This body joins a drone's motor to its arm, and houses and cools the motor controller. Datum: the rotor's axis at the motor-side face; x outboard, z toward the arm.

- Motor: four M4 screws on a 64 mm circle, at 45° to x; up to 265 N pulls it off the face. Their 3 mm key must pass the fitted arm. Two 3 mm dowels, pressed in at x = 0, y = ±24, place the lid and guide the motor.
- Arm: 40 mm carbon tube along x at z = 44.5, held over the rotor's axis; 40 N m of roll. Holes of 3.2 mm at both its sides, at x = -10.5 and 7, are for rivets.
- Lamp: 39.7 mm plug entering at x = 43.5, two radial M3 screws at x = 35. A finger must reach the colour switch on its inboard face.
- Nozzle plate: two M3 screws at x = -17.6 and 10.4, y = 5.2, z = 73.5.
- Controller board: about 116 x 44 x 1.6 mm, components 10.2 mm deep toward the motor and up to 3.7 mm toward the arm. Twelve transistors round x = -41.5, 0.7 mm high on the arm's side, shed 100 W for seconds.
- Leads: a 10 x 25 mm passage at x = 30.
- A flat lid must seal the motor-side face against hosing.
- 30,000 a year.

Heat, clamping and sealing meet in this body, so I make it in one piece: 6063-T6 extruded along x, then milled and anodised. The section gives a finned housing 56 mm wide, a neck, a barrel and the clamp's lugs.

The barrel is bored to 40.1 mm, which leaves a 2.45 mm wall. The tube enters 70.5 mm, to a shoulder at x = 23, so thrust acts within its seat. A 2.5 mm slit and three M5 screws close the barrel, with their threads in the thicker lug. Both nozzle plate screws enter that lug too, so the plate doesn't tie the slit.

The motor screws sit in counterbores below the barrel's flanks. Round-ended slots through its sides let the key pass.

Inside, ledges carry the board at 12.5 mm, and a face at 13.6 mm takes the transistors' heat through pads. Deeper bays clear the other components. A groove, 2 x 1.2 mm, follows the pocket's edge for the lid's seal. The slit is cut last, since it frees the barrel to spring.

The model, in FreeCAD:

```python
"""Mount. Controller housing, heat sink and split tube clamp, milled from one extrusion."""

import math
import FreeCAD as App
import Part
from FreeCAD import Vector

DRAFT = 2
MOTOR_CIRCLE_R = 32
MOTOR_SCREW_XY = MOTOR_CIRCLE_R * math.cos(math.radians(45))
MOTOR_SCREWS = [(sx * MOTOR_SCREW_XY, sy * MOTOR_SCREW_XY) for sx in (-1, 1) for sy in (-1, 1)]
DOWEL_Y = 24
DOWEL_R = 1.5
DOWEL_DEPTH = 5
DOWELS = [(0, -DOWEL_Y), (0, DOWEL_Y)]
DOWEL_HOLE_R = DOWEL_R - 0.01
DOWEL_LEAD_IN = 0.4
HOUSING_X, HOUSING_Y, DECK, HOUSING_CORNER = (-82.5, 45.5), 28, 21.5, 6
GROOVES, GROOVE_Z, GROOVE_PITCH, GROOVE_W, GROOVE_DEPTH = 8, 2.3, 2.3, 1.2, 0.8
FIN_Y, FIN_T, FIN_H, FIN_X, FIN_GAP = (21.9, 26.3), 1.3, 3.2, (-76, 40), 14
TUBE_Z, BARREL_R, BORE_R, BARREL_X, NECK_FILLET = 44.5, 22.5, 20.05, (-47.5, 43.5), 4  # takes a 40 mm carbon arm tube
STOP_R, STOP_X = BORE_R - 1, (23, 31)  # shoulder for the tube's end, between its seat and the lamp's
LUG_Y, LUG_TOP, LUG_END, LUG_FILLET, SLIT = (-6.5, 10.5), 73.5, 24.5, 2, 2.5
NOSE_X, NOSE_Z, NOSE_R = -42, 68, 4
SCALLOP_X, SCALLOP_W, SCALLOP_DEPTH, SCALLOP_R, SCALLOP_END = (-26, 1), 9, 4.5, 3.5, 9.3  # the second is under the plate
CLAMP_X, CLAMP_Z, CLAMP_SPOT_R = (-36.5, -9.5, 17.5), 69.5, 4.75
WINDOW_END, WINDOW_Y, WINDOW_MOUTH_Y, WINDOW_FILLET = 40, 14.5, 7.7, 3.5
SIDE_SLOT_W, SIDE_SLOT_L, COUNTERBORE_R, COUNTERBORE_Z = 10, 25.6, 4, 7  # the last is the height of the counterbore's floor
FIN_GAP_Y = BARREL_R + SIDE_SLOT_W / 2 + 0.2
RIVET_X, RIVET_R, LAMP_SCREW_X, LAMP_SPOT_R, LAMP_SPOT_Y = (-10.5, 7), 1.6, 35, 3.25, 22
POCKET_X, POCKET_Y, POCKET_CORNER = (-77, 40), 22.5, 3
SCREW_LAND_R, SMALL_LAND_R = 6.3, 5.6
LID_SCREWS = [(x, y) for x in POCKET_X for y in (-POCKET_Y, POCKET_Y)]
LEDGE_Z, HEAT_FACE_Z, CEILING_Z = 12.5, 13.6, 19
SEAL_OFFSET = 1.9
SEAL_GROOVE_W = 2
SEAL_GROOVE_DEPTH = 1.2
LID_THREAD, BOARD_THREAD, PLATE_THREAD = 6, 5.2, 6.5
GROMMET_X, GROMMET_SIZE, GROMMET_CORNER, GROMMET_FLANGE, GROMMET_FLANGE_H = 30, (10, 25), 4, 1.5, 1.2
BOARD_SCREWS = [(x, y) for x in (-60, -11, 11) for y in (-18.4, 18.4)]
BRIDGE_X = -41.5
HEAT_FACE_SIZE, SOLDER_BAY_W = (25, 40), 8.6
BAYS, BAY_Y = ((-72, -54), (-29, 38.5)), 15.3  # room for the parts on either side of the bridge
PLATE_X = -3.6
EYE_X = 14
PLATE_SCREWS = [(-EYE_X, 5.2), (EYE_X, 5.2)]
CLEARANCE = {2.2: 1.25, 2.5: 1.45, 3: 1.7, 4: 2.25, 5: 2.75}  # radius of the hole for each screw
PITCH = {2.5: 0.45, 3: 0.5, 4: 0.7, 5: 0.8}
ORIGIN, X, Y, Z = Vector(0, 0, 0), Vector(1, 0, 0), Vector(0, 1, 0), Vector(0, 0, 1)


def lean(height, angle=DRAFT):
    return height * math.tan(math.radians(angle))


def arc(centre, radius, start, end):
    """Start, middle and end of an arc, from its angles in degrees."""
    angles = [math.radians(a) for a in (start, (start + end) / 2, end)]
    return [Vector(centre[0] + radius * math.cos(a), centre[1] + radius * math.sin(a), 0) for a in angles]


def outline_face(pieces):
    """A face in XY bounded by arcs and single points, with straight lines between them."""
    edges = []
    for piece, following in zip(pieces, pieces[1:] + pieces[:1]):
        if len(piece) == 3:
            edges.append(Part.Arc(*piece).toShape())
        if piece[-1].distanceToPoint(following[0]) > 1e-6:
            edges.append(Part.LineSegment(piece[-1], following[0]).toShape())
    return Part.Face(Part.Wire(edges))


def rounded_polygon(*corners):
    """A polygon with corners (x, y, fillet radius)."""
    points = [Vector(x, y, 0) for x, y, r in corners]
    pieces = []
    for i, point in enumerate(points):
        radius = corners[i][2]
        if not radius:
            pieces.append([point])
            continue
        back = (points[i - 1] - point).normalize()
        ahead = (points[(i + 1) % len(points)] - point).normalize()
        half = back.getAngle(ahead) / 2
        inward = (back + ahead).normalize()
        setback = radius / math.tan(half)
        pieces.append([point + back * setback, point + inward * (radius / math.sin(half) - radius), point + ahead * setback])
    return outline_face(pieces)


def rounded_rectangle(x, y, width, height, radius):
    """A rectangle centred on (x, y)."""
    w, h = width / 2, height / 2
    return rounded_polygon((x - w, y - h, radius), (x + w, y - h, radius), (x + w, y + h, radius), (x - w, y + h, radius))


def slot(x, y, length, width, angle=0):
    half = (length - width) / 2
    dx, dy = half * math.cos(math.radians(angle)), half * math.sin(math.radians(angle))
    return outline_face([arc((x + dx, y + dy), width / 2, angle - 90, angle + 90),
                         arc((x - dx, y - dy), width / 2, angle + 90, angle + 270)])


def prism(face, height, z=0):
    return face.translated(Vector(0, 0, z)).extrude(Vector(0, 0, height))


def prism_y(face, start, end):
    """A face drawn in (x, z), extruded from y = start to y = end."""
    return prism(face, end - start, -end).rotated(ORIGIN, X, 90)


def drill_depth(size, thread):
    return thread + 3 * PITCH[size]


def tapped_hole(size, thread):
    """A blind tapped hole down from z = 0, with its tap drill and the drill's point."""
    core, deep = (size - PITCH[size]) / 2, drill_depth(size, thread)
    hole = Part.makeCylinder(size / 2, thread, ORIGIN, -Z)
    drill = Part.makeCylinder(core, deep, ORIGIN, -Z)
    point = Part.makeCone(core, 0, lean(core, 20), Vector(0, 0, -deep), -Z)
    return hole.multiFuse([drill, point]).removeSplitter()


def mount_section(length):
    """The extruded section in (y, z): finned housing, neck, barrel and lug."""
    tube = (0, TUBE_Z)
    neck_z = DECK + NECK_FILLET
    neck_y = math.sqrt((BARREL_R + NECK_FILLET) ** 2 - (TUBE_Z - neck_z) ** 2)
    neck = math.degrees(math.atan2(TUBE_Z - neck_z, neck_y))
    reach = BARREL_R + LUG_FILLET
    left_y, right_y = LUG_Y[0] - LUG_FILLET, LUG_Y[1] + LUG_FILLET
    left, right = [math.degrees(math.acos(y / reach)) for y in (left_y, right_y)]
    left_z, right_z = [TUBE_Z + math.sqrt(reach ** 2 - y ** 2) for y in (left_y, right_y)]
    section = outline_face([
        [Vector(-HOUSING_Y, 0, 0)],
        [Vector(HOUSING_Y, 0, 0)],
        [Vector(HOUSING_Y, DECK, 0)],
        arc((neck_y, neck_z), NECK_FILLET, 270, 180 - neck),
        arc(tube, BARREL_R, -neck, right),
        arc((right_y, right_z), LUG_FILLET, 180 + right, 180),
        arc((LUG_Y[1] - 0.5, LUG_TOP - 0.5), 0.5, 0, 90),
        arc((LUG_Y[0] + 0.5, LUG_TOP - 0.5), 0.5, 90, 180),
        arc((left_y, left_z), LUG_FILLET, 0, left - 180),
        arc(tube, BARREL_R, left, 180 + neck),
        arc((-neck_y, neck_z), NECK_FILLET, neck, -90),
        [Vector(-HOUSING_Y, DECK, 0)],
    ])
    fins = [prism(rounded_rectangle(s * y, DECK, FIN_T, 2 * FIN_H, 0.5), length) for y in FIN_Y for s in (-1, 1)]
    grooves = [prism(rounded_rectangle(s * HOUSING_Y, GROOVE_Z + k * GROOVE_PITCH, 2 * GROOVE_DEPTH, GROOVE_W, 0.4), length)
               for k in range(GROOVES) for s in (-1, 1)]
    bore = Part.makeCylinder(STOP_R, length, Vector(0, TUBE_Z, 0))
    return prism(section, length).fuse(fins).removeSplitter().cut(grooves + [bore])


def housing_outline():
    return rounded_rectangle(sum(HOUSING_X) / 2, 0, HOUSING_X[1] - HOUSING_X[0], 2 * HOUSING_Y, HOUSING_CORNER)


def pocket_outline(grow=0):
    """The controller's room, which winds round the lands of screws and dowels."""
    level, corner = POCKET_Y - POCKET_CORNER, POCKET_CORNER + grow

    def land_fillet(y, land):
        """Angle and distance in x from a land's centre to the centre of its fillet."""
        tilt = math.asin((y - level) / (land + POCKET_CORNER))
        return math.degrees(tilt), (land + POCKET_CORNER) * math.cos(tilt)

    def notch(x, y, land):
        tilt, reach = land_fillet(y, land)
        return [arc((x + reach, level), corner, 90, 180 - tilt),
                arc((x, y), land - grow, -tilt, tilt - 180),
                arc((x - reach, level), corner, tilt, 90)]

    screw = MOTOR_SCREW_XY
    tilt, reach = land_fillet(screw, SCREW_LAND_R)
    half = [arc((POCKET_X[1] - POCKET_CORNER, screw - SCREW_LAND_R - POCKET_CORNER), corner, 0, 90),
            arc((screw, screw), SCREW_LAND_R - grow, -90, tilt - 180),
            arc((screw - reach, level), corner, tilt, 90)]
    half += notch(0, DOWEL_Y, SMALL_LAND_R)
    half += notch(-screw, screw, SCREW_LAND_R)
    tilt, reach = land_fillet(POCKET_Y, SMALL_LAND_R)
    half += [arc((POCKET_X[0] + reach, level), corner, 90, 180 - tilt),
             arc((POCKET_X[0], POCKET_Y), SMALL_LAND_R - grow, -tilt, tilt - 90),
             arc((POCKET_X[0] + POCKET_CORNER, POCKET_Y - reach), corner, 90 + tilt, 180)]
    other_half = [[Vector(p.x, -p.y, 0) for p in reversed(piece)] for piece in reversed(half)]
    return outline_face(half + other_half)


def seal_groove(width, depth):
    outer = prism(pocket_outline(SEAL_OFFSET + width / 2), depth)
    return outer.cut(prism(pocket_outline(SEAL_OFFSET - width / 2), depth))


def heat_face_outlines():
    return [rounded_rectangle(BRIDGE_X, 0, HEAT_FACE_SIZE[0], HEAT_FACE_SIZE[1], POCKET_CORNER),
            rounded_rectangle(BRIDGE_X, 0, HEAT_FACE_SIZE[0] + 14, 2 * BAY_Y, POCKET_CORNER)]


def bay_outlines():
    bays = [rounded_rectangle((start + end) / 2, 0, end - start, 2 * BAY_Y, POCKET_CORNER) for start, end in BAYS]
    return bays + [rounded_rectangle(BRIDGE_X, 0, SOLDER_BAY_W, HEAT_FACE_SIZE[1], POCKET_CORNER)]


def grommet_outline(grow=0):
    return rounded_rectangle(GROMMET_X, 0, GROMMET_SIZE[0] + 2 * grow, GROMMET_SIZE[1] + 2 * grow, GROMMET_CORNER + grow)


def lug_nose():
    """What is milled off the lugs' inboard end, in (x, z)."""
    above, crown = LUG_TOP + 8, TUBE_Z + BARREL_R
    return rounded_polygon((BARREL_X[0] - 8, crown - 8, 0), (BARREL_X[0] + NOSE_Z - crown, NOSE_Z, 0), (NOSE_X, NOSE_Z, NOSE_R),
                           (NOSE_X, LUG_TOP - 1.2, 0), (NOSE_X + 1.2, LUG_TOP, 0), (NOSE_X + 1.2, above, 0), (BARREL_X[0] - 8, above, 0))


def lug_scallops():
    """Between the clamp screws, in (x, z)."""
    return [rounded_rectangle(x, LUG_TOP + SCALLOP_DEPTH / 2, SCALLOP_W, 3 * SCALLOP_DEPTH, SCALLOP_R) for x in SCALLOP_X]


def barrel_window():
    """Frees the clamping length from the lamp's seat, and gives a finger the way to the colour switch."""
    mouth_end = WINDOW_END + 10
    return rounded_polygon((LUG_END, -WINDOW_Y, WINDOW_FILLET), (WINDOW_END, -WINDOW_Y, WINDOW_FILLET),
                           (WINDOW_END, -WINDOW_MOUTH_Y, 1.5), (mouth_end, -WINDOW_MOUTH_Y, 0),
                           (mouth_end, WINDOW_MOUTH_Y, 0), (WINDOW_END, WINDOW_MOUTH_Y, 1.5),
                           (WINDOW_END, WINDOW_Y, WINDOW_FILLET), (LUG_END, WINDOW_Y, WINDOW_FILLET))


def lamp_seat_crown():
    """The stub of the lug beyond the window, which is milled down to the barrel."""
    start = WINDOW_END - 4
    depth = BARREL_X[1] - start
    crown = Part.makeBox(depth, 2 * WINDOW_Y, LUG_TOP, Vector(start, -WINDOW_Y, TUBE_Z))
    return crown.cut(Part.makeCylinder(BARREL_R, depth, Vector(start, 0, TUBE_Z), X))


length = HOUSING_X[1] - HOUSING_X[0]
mount = mount_section(length).rotated(ORIGIN, Vector(1, 1, 1), 120).translated(Vector(HOUSING_X[0], 0, 0))
mount = mount.common(prism(housing_outline(), LUG_TOP))

# barrel and fins end short of the housing
for x, half in ((BARREL_X[0] - length, FIN_Y[0] - FIN_T), (BARREL_X[1], HOUSING_Y), (FIN_X[0] - length, HOUSING_Y)):
    mount = mount.cut(Part.makeBox(length, 2 * half, LUG_TOP, Vector(x, -half, DECK)))
mount = mount.cut(Part.makeBox(length, 2 * HOUSING_Y, LUG_TOP, Vector(BARREL_X[0] - length, -HOUSING_Y, DECK + FIN_H)))
gap_w = FIN_Y[1] - FIN_Y[0] + 2 * FIN_T
for s in (-1, 1):
    mount = mount.cut(Part.makeBox(FIN_GAP, gap_w, FIN_H, Vector(FIN_X[1], s * sum(FIN_Y) / 2 - gap_w / 2, DECK)))
    for x in (-MOTOR_SCREW_XY, MOTOR_SCREW_XY):
        mount = mount.cut(prism(slot(x, s * FIN_GAP_Y, FIN_GAP, SIDE_SLOT_W), FIN_H, DECK))

for x, stop, way in zip(BARREL_X, STOP_X, (1, -1)):  # seats and lead-ins of the tube and the lamp
    end, inward = Vector(x, 0, TUBE_Z), Vector(way, 0, 0)
    mount = mount.cut(Part.makeCylinder(BORE_R, abs(stop - x), end, inward))
    mount = mount.cut(Part.makeCone(BORE_R + 0.6, BORE_R, 0.6, end, inward))

# clamp
mount = mount.cut(prism_y(lug_nose(), -BARREL_R, BARREL_R))
for scallop in lug_scallops():
    mount = mount.cut(prism_y(scallop, SCALLOP_END - BARREL_R, SCALLOP_END))
mount = mount.cut(prism(barrel_window(), BARREL_R, TUBE_Z + 12))
mount = mount.cut(lamp_seat_crown())
mount = mount.cut(Part.makeBox(length, SLIT, LUG_TOP, Vector(-length / 2, -SLIT / 2, TUBE_Z)))
for x in CLAMP_X:
    spot = Vector(x, LUG_Y[0], CLAMP_Z)
    mount = mount.cut(Part.makeCylinder(CLAMP_SPOT_R, BARREL_R, spot, -Y))
    mount = mount.cut(Part.makeCylinder(CLEARANCE[5], -LUG_Y[0], spot, Y))
    mount = mount.cut(Part.makeCylinder(2.5, LUG_Y[1] - LUG_Y[0] + LUG_FILLET, spot, Y))  # M5 in the thick lug
for x, y in PLATE_SCREWS:
    mount = mount.cut(tapped_hole(3, PLATE_THREAD).translated(Vector(PLATE_X + x, y, LUG_TOP)))
side = BARREL_R + 1
for x, radius in [(x, RIVET_R) for x in RIVET_X] + [(LAMP_SCREW_X, CLEARANCE[3])]:
    mount = mount.cut(Part.makeCylinder(radius, 2 * side, Vector(x, -side, TUBE_Z), Y))
for x in (-MOTOR_SCREW_XY, MOTOR_SCREW_XY):  # the motor's screws and their key pass the barrel here
    mount = mount.cut(prism_y(slot(x, TUBE_Z, SIDE_SLOT_L, SIDE_SLOT_W, 90), -side, side))
for s in (-1, 1):
    mount = mount.cut(Part.makeCylinder(LAMP_SPOT_R, 1, Vector(LAMP_SCREW_X, s * LAMP_SPOT_Y, TUBE_Z), Vector(0, s, 0)))

# motor screws
for x, y in MOTOR_SCREWS:
    mount = mount.cut(Part.makeCylinder(COUNTERBORE_R, LUG_TOP, Vector(x, y, COUNTERBORE_Z)))
    mount = mount.cut(Part.makeCylinder(CLEARANCE[4], COUNTERBORE_Z, Vector(x, y, 0)))

# controller's room
mount = mount.cut(prism(pocket_outline(), LEDGE_Z))
for outline in heat_face_outlines():
    mount = mount.cut(prism(outline, HEAT_FACE_Z))
for outline in bay_outlines():
    mount = mount.cut(prism(outline, CEILING_Z))
mount = mount.cut(seal_groove(SEAL_GROOVE_W, SEAL_GROOVE_DEPTH))
mount = mount.cut(prism(grommet_outline(), TUBE_Z - CEILING_Z, CEILING_Z))
mount = mount.cut(prism(grommet_outline(GROMMET_FLANGE + 0.2), GROMMET_FLANGE_H, CEILING_Z))
for x, y in LID_SCREWS:
    mount = mount.cut(tapped_hole(3, LID_THREAD).rotated(ORIGIN, X, 180).translated(Vector(x, y, 0)))
for x, y in BOARD_SCREWS:
    mount = mount.cut(tapped_hole(2.5, BOARD_THREAD).rotated(ORIGIN, X, 180).translated(Vector(x, y, LEDGE_Z)))
for x, y in DOWELS:
    mount = mount.cut(Part.makeCylinder(DOWEL_HOLE_R, DOWEL_DEPTH, Vector(x, y, 0)))
    mount = mount.cut(Part.makeCone(DOWEL_HOLE_R + DOWEL_LEAD_IN, DOWEL_HOLE_R, DOWEL_LEAD_IN, Vector(x, y, 0)))

result = mount.removeSplitter()
Part.show(result)
```
